Under a robot's deck hangs a two-part case for the worm drive that turns its arm. Design the lower half. Origin: the wheel's axis in the joint face; depths run downward.

- Wheel: 64.2 mm over its teeth, hub 13.8 deep. Its 20 mm spindle ends 25 deep and turns; a circlip on it reaches 18.2 deep.
- Worm: along x at y = 42.1, 29.5 mm across.
- Its bearing blocks fill x = -39.5 to -24.5 and 24.5 to 44. Both are 44 mm high about the worm's axis, have 3 mm corners, and reach 23.45 deep.
- The motor, 42 mm square, leaves toward +x from x = 44.
- Four M5 screws pass from below into the deck at (-44, -31), (49, -31), (-45, 62) and (0, 63).
- A cable hanger is screwed on below at (21, -32) and (37, -32), with M4.

Peak torque is 90 N m, which gives 3.0 kN of worm thrust, shared with the upper half. It hangs in a dry hull and holds grease. 40 a year.

This half must hold the two blocks against the thrust and keep the grease near the teeth. I mill it from 6061-T6, with every pocket open to the joint face, so one holding cuts them all in line.

The outside is 108 by 107 mm and 25 deep. The main room goes down 21.5 mm and leaves a floor of 3.5. Round the wheel it is 68 mm wide, 1.9 mm clear of the teeth. Toward +x it widens to x = 49: that bay is for the angle reader in the upper half, and stays empty here.

The blocks' slots go 2 mm deeper, to 23.5 mm, with 0.03 mm of play on each side. Their walls take the thrust directly, not the screws. Toward +x the motor's opening leaves only the 2 mm step at the slot's floor: half the thrust, 1.5 kN on 38 by 1.95 mm, presses it with 20 MPa, which 6061-T6 bears easily. Their 3 mm corners match the blocks and suit a 6 mm cutter.

The wall toward +x is open for the motor. A 22 mm hole clears the spindle by 1 mm all round. A 27 mm hole would leave a ring 3.5 mm wide open at the case's lowest point, where warm grease can creep out onto the cables. Grease can creep through the 1 mm gap too, so I glue a felt ring, 20 mm inside, 32 mm outside and 2 mm thick, to the floor round the hole, where it wipes the spindle and stays 1.3 mm below the circlip. The four M5 holes are 5.5 mm wide and run through solid metal, and two M4 threads, 11 mm deep, take the hanger. In a dry hull the case needs no coating, only tumbling.

The part in FreeCAD (millimetres):

```python
"""Turret case bottom."""

import math
import FreeCAD as App
import Part
from FreeCAD import Vector

PZ = Vector(0, 0, 1)

CLEAR = {3: 3.4, 4: 4.5, 5: 5.5, 6: 6.6, 8: 9, 16: 17}
MODULE = 2
WHEEL_TEETH = 30
WORM_D = 24
LEAD_ANGLE = math.degrees(math.asin(MODULE / WORM_D))
WORM_LEAD = math.pi * MODULE / math.cos(math.radians(LEAD_ANGLE))
WHEEL_D = WORM_LEAD * WHEEL_TEETH / math.pi
CENTRES = (WHEEL_D + WORM_D) / 2
WORM_HALF = 24.5
BLOCK_SIZE, BLOCK_SPAN, END_BLOCK_T, MOTOR_BLOCK_T, CORNER = 44, 47, 15, 19.5, 3
MOTOR_FACE = WORM_HALF + MOTOR_BLOCK_T
MOTOR_D = 42
CASE_BOLTS = [(-44, -31), (49, -31), (-45, 62), (0, 63)]
HANGER_BOLTS = [(21, -32), (37, -32)]
LINK_HALF = 25
LINK_END_R = 38
LINK_WALL = 4
LINK_FLOOR = 21.5
BELLY = 68


def level(points, z):
    return [Vector(p[0], p[1], z) for p in points]


def outline(corners, depth):
    """A prism through corners (x, y), from the joint face z = 0 down."""
    points = level(corners, 0)
    return Part.Face(Part.makePolygon(points + points[:1])).extrude(Vector(0, 0, -depth))


def panel(x0, x1, y0, y1, depth, radius=0):
    """A block from the joint face z = 0 down, its upright edges rounded."""
    block = Part.makeBox(x1 - x0, y1 - y0, depth, Vector(x0, y0, -depth))
    if radius:
        upright = [e for e in block.Edges if abs(e.CenterOfMass.z + depth / 2) < 1e-4]
        block = block.makeFillet(radius, upright)
    return block


def drill(mouths, way, diameter, depth):
    return [Part.makeCylinder(diameter / 2, depth, m, way) for m in mouths]


def block_slots():
    low, high = CENTRES - BLOCK_SIZE / 2 - 0.03, CENTRES + BLOCK_SIZE / 2 + 0.03
    return [
        panel(-WORM_HALF - END_BLOCK_T - 0.03, 0.03 - WORM_HALF, low, high, BLOCK_SPAN / 2, CORNER),
        panel(WORM_HALF - 0.03, MOTOR_FACE + 0.03, low, high, BLOCK_SPAN / 2, CORNER),
    ]


def worm_room():
    """The room that the worm set takes in each half of the case."""
    wheel = Part.makeCylinder(LINK_END_R - LINK_WALL, LINK_FLOOR, Vector(0, 0, -LINK_FLOOR))
    worm = outline([(-WORM_HALF, 0), (MOTOR_FACE - 4, 0), (MOTOR_FACE - 4, CENTRES + 15.5), (-WORM_HALF - 6, CENTRES + 15.5), (-WORM_HALF - 6, 8)], LINK_FLOOR)
    return wheel.multiFuse([worm] + block_slots())


room = worm_room().multiFuse([
    panel(15, 49, -21, 16, LINK_FLOOR, 4),
    panel(MOTOR_FACE - 6, 60, CENTRES - MOTOR_D / 2 - 0.4, CENTRES + MOTOR_D / 2 + 0.4, LINK_FLOOR),
]).removeSplitter()

case = panel(-52, 56, -LINK_END_R, BELLY + 1, LINK_HALF, 7)
case = case.makeChamfer(1.5, [e for e in case.Edges if e.CenterOfMass.z < -LINK_HALF + 0.01])
case = case.cut(room)

holes = drill(level(HANGER_BOLTS, -LINK_HALF), PZ, 4, 11)
holes += drill([Vector(0, 0, 0)], -PZ, 22, LINK_HALF)  # round the lower hole a felt ring, glued to the floor, wipes the spindle
holes += drill(level(CASE_BOLTS, 0), -PZ, CLEAR[5], LINK_HALF)
for hole in holes:
    case = case.cut(hole)

result = case.removeSplitter()
Part.show(result)
```
